Front half of a toy robot's right upper arm, 50,000 a year, white. In mm from a point on the shoulder axis in the seam plane: outward, forward, up.
- Shoulder root, along the axis: about 16.8 square, standing on a corner, with its top corner cut off, where it enters the arm at 20.5 to 18.5 inward. Then a flange 26 across and 2 thick, and a spigot that is 15.9 thick at 9 outward. The arm may neither turn nor rock on it.
- Elbow: ball of radius 13 at (17, 6, −73). Its stem, 12 by 12, rises from its inward half to 41 above the elbow, canted 2 degrees. Cross holes for 2.6 screws at 20 and 38 above the elbow.
- The rear half closes from behind and carries the screw heads.
- A child may pull sideways with 70 N, 127 below the elbow.

The arm has to grip two pieces when its halves close, so the front half is a cradle into which both are laid from behind. It is an ABS shell, 2 mm thick at the seam and 1.5 at the crown.

The inner wall has half of the root's square cut into it, cut corner included, so the arm fits one way only. A rib at 9 outward carries the spigot. With 28 mm between the two, the arm can't rock.

The elbow's stem lies between two thin walls on three cross ribs, at 14.4, 20 and 40.5 above the elbow. A 70 N pull puts 70 × (127 + 40.5) / 26.1 = 450 N on the lowest. The ribs pass it straight to the shell, and the screws only clamp.

Three 5.4 mm posts take the screws, two of them through the stem. Around the ball 0.8 mm stays free. All of it draws forward and back, so a plain two-part mould is enough.

The model, in CadQuery:

```python
"""Right upper arm front. It is drawn as a left one, with outward along x, and mirrored at the end: outward is then -x, forward -y and up z."""

import math
import cadquery as cq

WALL = 2.0
THIN = 1.5
SLOPE = math.tan(math.radians(0.7))  # least draft
LIP_HEIGHT, GROOVE_INSET = 1.4, 0.95  # step joint of the shell halves
THIN_INSET = 1.2
BIG = (2.6, 2.1, 2.9, 5.4)
CORE_PIN = 10.5  # a core pin's length over its root's diameter
LEAD_IN = 0.5
TORSO_SIDE = 73
ARM_X = 100
ARM_FACE = -20.5
UPPER_ARM = ((-73, 6, 24, 10, 2), (-65, -0.5, 28, 17, 2.2), (-50, -10, 29, 22.5, 2.4), (-28, -20, 25.5, 26, 2.5), (-8, -26, 20.5, 26.5, 2.5),
             (6, -25.5, 18, 24.5, 2.4), (16, -21, 13, 17.5, 2.3), (22, -13.5, 5, 9.5, 2.1), (24, -7, -1, 2.8, 2))  # height, inner, outer, half depth, fullness
UPPER_ARM_END, UPPER_ARM_RAKE = -70, 0.28
SHOULDER_CAP_R, SHOULDER_CAP_X = 12, 22.3
ELBOW, ELBOW_CANT, ELBOW_R = (17, -6, -73), 2, 13
STEM_WIDTH = 12
STEM_THICK = 12
CUP_HOLES = (20, 38)
CUP_BULKHEADS = (14.4, 20, 40.5)
BULKHEAD = 1.1
ELBOW_FACE = 0.05
ARM_SCREW = (-6, 13.5)
ROOT_SPIGOT_D, ROOT_CRADLE_X, ROOT_CRADLE_FOOT = 16.6, 9, -17
ROOT_SQUARE = 16.6
ROOT_KEY = 10


def sin(degrees):
    return math.sin(math.radians(degrees))


def cos(degrees):
    return math.cos(math.radians(degrees))


def cone(at, way, d, length, lean=1):
    """A round feature of diameter d at its start; it widens (1) or narrows (-1) by the draft."""
    return cq.Solid.makeCone(d / 2, d / 2 + lean * SLOPE * length, length, cq.Vector(at), cq.Vector(way))


def block(x, y, z, lean=1):
    """A box over three spans. It has these sizes at the first y, and leans like a cone toward the second."""
    width, height = x[1] - x[0], z[1] - z[0]
    grow = lean * SLOPE * abs(y[1] - y[0])
    return (
        cq.Workplane("XZ", origin=((x[0] + x[1]) / 2, y[0], (z[0] + z[1]) / 2))
        .rect(width, height)
        .workplane(offset=y[0] - y[1])
        .rect(width + 2 * grow, height + 2 * grow)
        .loft(ruled=True)
    )


def about(middle, size):
    return middle - size / 2, middle + size / 2


def eased(rows, step):
    """Rows at even steps, on curves that pass through the given ones and never overshoot them."""
    spans = [math.hypot(b[0] - a[0], max(abs(v - u) for u, v in zip(a[1:4], b[1:4]))) for a, b in zip(rows, rows[1:])]
    rates = [[(v - u) / h for u, v in zip(a, b)] for a, b, h in zip(rows, rows[1:], spans)]
    slopes = [rates[0], *([2 * p * q / (p + q) if p * q > 0 else 0 for p, q in zip(a, b)] for a, b in zip(rates, rates[1:])), rates[-1]]
    out, count = [], round(sum(spans) / step)
    for i in range(count + 1):
        s, k = i * sum(spans) / count, 0
        while k < len(spans) - 1 and s > spans[k]:
            s, k = s - spans[k], k + 1
        t, h = s / spans[k], spans[k]
        out.append([(1 + 2 * t) * (1 - t) ** 2 * a + t * (1 - t) ** 2 * h * p + t * t * (3 - 2 * t) * b + t * t * (t - 1) * h * q
                    for a, b, p, q in zip(rows[k], rows[k + 1], slopes[k], slopes[k + 1])])
    return out


def loop(points):
    return cq.Wire.assembleEdges([cq.Edge.makeSpline(points, periodic=True, parameters=list(range(len(points) + 1)))])


def skin(rows, inset, seam, step):
    """A smooth body lofted through rows, inset under its skin; seam is the bearing at which its sections close."""
    count, grid, sections = 24, [], []
    turns = [seam + 360 * k / count for k in range(count)]
    for z, x0, x1, depth, full in eased(rows, step):
        reach = [(abs(cos(t)) ** full + abs(sin(t)) ** full) ** (-1 / full) for t in turns]
        grid.append([cq.Vector((x0 + x1) / 2 + (x1 - x0) / 2 * r * cos(t), depth * r * sin(t), z) for t, r in zip(turns, reach)])
    for i, ring in enumerate(grid):
        below, above = grid[max(i - 1, 0)], grid[min(i + 1, len(grid) - 1)]
        points = [p - (ring[(k + 1) % count] - ring[k - 1]).cross(above[k] - below[k]).normalized() * inset for k, p in enumerate(ring)]
        if i in (0, len(grid) - 1):
            level = sum(q.z for q in points) / count
            points = [cq.Vector(p.x, p.y, level) for p in points]
        sections.append(loop(points))
    return cq.Workplane(obj=cq.Solid.makeLoft(sections))


def flats(x, z, inset):
    """The drafted flat faces that bound the shell half."""
    lead = 12
    grow = lead * SLOPE - inset
    return block((x[0] - grow, x[1] + grow), (lead, -90), (z[0] - grow, z[1] + grow), -1)


JOURNAL_END = TORSO_SIDE + 0.3 - ARM_X
ROOT_FLANGE = ARM_FACE + WALL + 0.18
ROOT_TIP = ROOT_CRADLE_X + 2


def keyed_square(x):
    """The square stands on a corner, and its upper corner is cut off."""
    grow = SLOPE * (x - JOURNAL_END)
    corner, key = (ROOT_SQUARE / 2 + grow) / cos(45), ROOT_KEY + grow
    return [(0, -corner), (corner, 0), (corner - key, key), (key - corner, key), (-corner, 0)]


STEM_HOLE, STEM_FACE = STEM_WIDTH / 2 + 0.1, STEM_THICK / 2 + 0.02
CUP_IN_ARM = (
    cq.Location(ELBOW)
    * cq.Location((0, 0, 0), (0, 1, 0), ELBOW_CANT)
    * cq.Location(cq.Plane((0, 0, 0), (0, 0, 1), (-1, 0, 0)))
)
ARM_JOINT_Y = -8


def upper_arm_fixings():
    stem = [(CUP_IN_ARM * cq.Location((x, -STEM_FACE, STEM_HOLE))).toTuple()[0] for x in CUP_HOLES]
    return [(ARM_SCREW[0], ARM_JOINT_Y, ARM_SCREW[1]), *stem]


def upper_arm_body(inset):
    r, x = SHOULDER_CAP_R - inset, SHOULDER_CAP_X - inset
    cap = (
        cq.Workplane("XY")
        .polyline([(11, 0), (11, r + 1.5), (x - 2 + inset / 3, r - 1), (x - 0.7, r - 3.5 + inset / 2), (x, 0)])
        .close()
        .revolve(360, (0, 0), (1, 0))
    )
    return skin(UPPER_ARM, inset, 90, 4.5).intersect(flats((ARM_FACE, 60), (-90, 60), inset)).union(cap)


def light_shell():
    """The front half of the hollow body, with a step for the rear one's lip. Its core stands deeper, so that the wall thins toward the crown."""
    front = cq.Workplane("XZ").rect(700, 700).extrude(200)
    behind_step = cq.Workplane("XZ").workplane(offset=LIP_HEIGHT + 0.1).rect(700, 700).extrude(-200)
    return (
        upper_arm_body(0)
        .intersect(front)
        .cut(upper_arm_body(GROOVE_INSET).intersect(behind_step))
        .cut(upper_arm_body(WALL).translate((0, THIN - WALL, 0)))
    )


def above_arm_end():
    corners = [(14, UPPER_ARM_END - 14 * UPPER_ARM_RAKE), (-40, UPPER_ARM_END + 40 * UPPER_ARM_RAKE), (-40, 40), (14, 40)]
    return cq.Workplane("YZ", origin=(-50, 0, 0)).polyline(corners).close().extrude(100)


def root_seat():
    """The seat of the root's square."""
    start, end = ROOT_FLANGE - 3.5, ROOT_FLANGE + 1
    return (
        cq.Workplane("YZ", origin=(start, 0, 0))
        .polyline(keyed_square(start))
        .close()
        .workplane(offset=end - start)
        .polyline(keyed_square(end))
        .close()
        .loft(ruled=True)
    )


def elbow_room():
    """The room of the elbow ball."""
    r = ELBOW_R + 0.8
    return (
        cq.Workplane(cq.Plane(ELBOW, (0, 0, -1), (1, 0, 0)))
        .moveTo(0, -r)
        .threePointArc((r * sin(45), -r * cos(45)), (r, 0))
        .lineTo(r + 0.15, 1 - ELBOW[1])
        .lineTo(0, 1 - ELBOW[1])
        .close()
        .revolve(360, (0, 0), (0, 1))
    )


def stem_socket(bulkheads):
    """Two walls on bulkheads hold the flanks of an elbow link's stem, so that its screws only clamp"""
    flanks, deep = (ELBOW_FACE - 0.02, STEM_WIDTH + 0.02), (STEM_FACE - LIP_HEIGHT - 0.3, -30)
    long = (bulkheads[0] - BULKHEAD / 2, bulkheads[-1] + BULKHEAD / 2)
    socket = block(long, deep, (flanks[0] - BULKHEAD, flanks[0])).union(block(long, deep, (flanks[1], flanks[1] + BULKHEAD)))
    for x in bulkheads:
        socket = socket.union(block(about(x, BULKHEAD), deep, about(0, 90)))
    room = block((ELBOW_R, bulkheads[-1] + BIG[3]), (-STEM_FACE - 0.1, STEM_FACE), flanks)
    length, width = long[1] + 1 - ELBOW_R, flanks[1] - flanks[0]
    mouth = (
        cq.Workplane("XZ", origin=(ELBOW_R + length / 2, deep[0] - LEAD_IN - 0.2, sum(flanks) / 2))
        .rect(length, width - 2 * 0.2)
        .workplane(offset=-1.2)
        .rect(length, width + 2 * 1)
        .loft(ruled=True)
    )
    return socket.cut(room).cut(mouth).val().moved(CUP_IN_ARM)


def root_cradle():
    rib = block(about(ROOT_CRADLE_X, BULKHEAD), (-0.1 - LIP_HEIGHT, -30), (ROOT_CRADLE_FOOT, 30))
    return rib.cut(cq.Workplane(obj=cone((ROOT_FLANGE, 0, 0), (1, 0, 0), ROOT_SPIGOT_D, ROOT_TIP - ROOT_FLANGE, -1)))


inside = upper_arm_body(THIN_INSET)
part = (
    light_shell()
    .intersect(above_arm_end())
    .cut(root_seat())
    .cut(elbow_room())
    .union(inside.intersect(root_cradle()))
    .union(inside.intersect(cq.Workplane(obj=stem_socket(CUP_BULKHEADS))))
)

# Screw bosses that run from their faces forward into the wall, cored down to it
for at in upper_arm_fixings():
    part = part.union(inside.intersect(cq.Workplane(obj=cone(at, (0, -1, 0), BIG[3], 70))))
for at in upper_arm_fixings():
    part = part.cut(inside.intersect(cq.Workplane(obj=cone(at, (0, -1, 0), BIG[1], CORE_PIN * BIG[1], -1))))

result = part.mirror("YZ")
```
